A two-row transplanter hangs its belts, rollers and planting discs on one upright cross wall. Sizes in mm from the machine's centreline (x) and the soil (z), mirrored left and right.
- Two rails pass through and are joined to it: x 56 to 86, z 370 to 410.
- Shaft bosses 22 across: x 17, z 484.5; x 181 and 269, z 428. The latter carry gears 92 across, to be screened up to their tops.
- M6 roller studs: x 181 and 269, z 195, adjustable ±4 in height; x 194, z 484.5, and x 202 and 248, z 150, adjustable ±2 sideways.
- M8 disc-carrier screws: x 157 and 293, z 114 and 140.
- Posts 7.8 across: x 235 and 295, z 355. Flap tab: x 246 to 259, z 486 to 497. Cable lug: x 125, z 359.
- Each opener pulls 625 N through a rib at x 204 to 210, z 160 to 375.
- Soil must escape between the belts.
- 150 a year.

So many shaft centres must agree that they belong in one flat plate, cut in one pass. Laser-cut S235 gives that without tooling at 150 a year, and it welds readily to rails and ribs.

The plate is 4 mm thick. The ribs on its front take the openers' pull, so it need not resist that bending alone.

Two notches open downward, so the plate drops over the rails with 0.2 mm at their sides. Below z 320 only two legs remain, x 140 to 317, ending at z 100, just under the lowest carrier screws. In each leg a window 100 by 58 with 12 mm corners lets soil out between the upper and lower rollers.

The top edge stands at z 500 as far out as x 261, to back the conveyor shafts and the flap's tab. Beyond that it drops to 476, just above the gears' tips at 474. At the sides the outer gears reach x 315, so both outer edges stand at x 317. Legs centred on their pair of belts would end at x 310, and leave 5 mm of the gears' teeth open to a hand from behind.

Studs that need adjustment get 6.6 mm slots in their own direction; the bosses get round holes with 0.2 mm of clearance.

The part in FreeCAD (millimetres):

```python
"""Bulkhead."""

import math
import FreeCAD as App
import Part
from FreeCAD import Vector

ROW = 225  # half the row spacing
SIDES = (1, -1)
RAIL_X = 71
RAIL_Z = 390
RAIL_W = 30
RAIL_H = 40
RAIL_IN, RAIL_OUT, RAIL_TOP = RAIL_X - RAIL_W / 2, RAIL_X + RAIL_W / 2, RAIL_Z + RAIL_H / 2
BULKHEAD_T = 4
CARRIER_FOOT = (68, 127)
CARRIER_BOLTS = 13
CLOSER = (23, 150)
CONVEYOR_Z = 484.5
CONVEYOR_IN = 17
CONVEYOR_OUT = 194
NIP_HALF = 44
NIP_TOP = 428
NIP_LOW = 195
SPINDLE_BOSS = 22
BELT_HOOD = dict(face=[(213, 342), (315, 342), (315, 474), (213, 474), (213, 446), (227, 446), (227, 410), (213, 410)], folds=(1, 2), depth=45, posts=[(235, 355), (295, 355)])


def rounded(points, radii):
    """A closed wire through the points, its corners rounded."""
    edges, corners = [], []
    for k, (p, r) in enumerate(zip(points, radii)):
        a, b = (points[k - 1] - p).normalize(), (points[(k + 1) % len(points)] - p).normalize()
        half = a.getAngle(b) / 2
        if r:
            corners.append((p + a * (r / math.tan(half)), p + (a + b).normalize() * (r / math.sin(half) - r), p + b * (r / math.tan(half))))
        else:
            corners.append((p,))
    for here, there in zip(corners, corners[1:] + corners[:1]):
        if len(here) > 1:
            edges.append(Part.Arc(*here).toShape())
        if (here[-1] - there[0]).Length > 1e-6:
            edges.append(Part.LineSegment(here[-1], there[0]).toShape())
    return Part.Wire(edges)


def outline(r, *points):
    """A plate with corners of radius r; a third number gives a corner its own."""
    wire = rounded([Vector(p[0], 0, p[1]) for p in points], [p[2] if len(p) > 2 else r for p in points])
    return Part.Face(wire).extrude(Vector(0, BULKHEAD_T, 0))


def both_sides(*points):
    """An outline from its right half."""
    return [*points, *[(-p[0], *p[1:]) for p in reversed(points)]]


def holes(d, *points):
    return [Part.makeCylinder(d / 2, BULKHEAD_T, Vector(x, 0, z), Vector(0, 1, 0)) for x, z in points]


def slots(length, d, along, *points):
    """Slots of width d, with length between the centres of their ends."""
    a, u = along * (length / 2), along * (d / 2)
    n = u.cross(Vector(0, 1, 0))
    cutters = []
    for x, z in points:
        c = Vector(x, 0, z)
        wire = Part.Wire([
            Part.Arc(c + a + n, c + a + u, c + a - n).toShape(),
            Part.LineSegment(c + a - n, c - a - n).toShape(),
            Part.Arc(c - a - n, c - a - u, c - a + n).toShape(),
            Part.LineSegment(c - a + n, c + a + n).toShape(),
        ])
        cutters.append(Part.Face(wire).extrude(Vector(0, BULKHEAD_T, 0)))
    return cutters


plate = outline(6, *both_sides((RAIL_IN - 0.2, 385, 0), (RAIL_IN - 0.2, RAIL_TOP, 0), (RAIL_OUT + 0.2, RAIL_TOP, 0), (RAIL_OUT + 0.2, 372, 0), (ROW - 85, 320, 20), (ROW - 85, 100), (ROW + 92, 100), (ROW + 92, 476), (ROW + 36, 476), (ROW + 36, 500)))  # its top and outer edges hide the belt gears
cuts = []
for s in SIDES:
    row = s * ROW
    cuts += holes(SPINDLE_BOSS + 0.2, (s * CONVEYOR_IN, CONVEYOR_Z), *[(row + k * NIP_HALF, NIP_TOP) for k in SIDES])
    cuts += slots(8, 6.6, Vector(0, 0, 1), *[(row + k * NIP_HALF, NIP_LOW) for k in SIDES])  # belt tension
    cuts += slots(4, 6.6, Vector(1, 0, 0), (s * CONVEYOR_OUT, CONVEYOR_Z), *[(row + k * CLOSER[0], CLOSER[1]) for k in SIDES])
    cuts += holes(9, *[(row + k * CARRIER_FOOT[0], CARRIER_FOOT[1] + v * CARRIER_BOLTS) for k in SIDES for v in SIDES])
    cuts += holes(8.2, *[(s * x, z) for x, z in BELT_HOOD["posts"]])
    cuts.append(outline(12, (row - 50, 272), (row + 50, 272), (row + 50, 330), (row - 50, 330)))  # lets soil out

result = plate.cut(cuts)
Part.show(result)
```
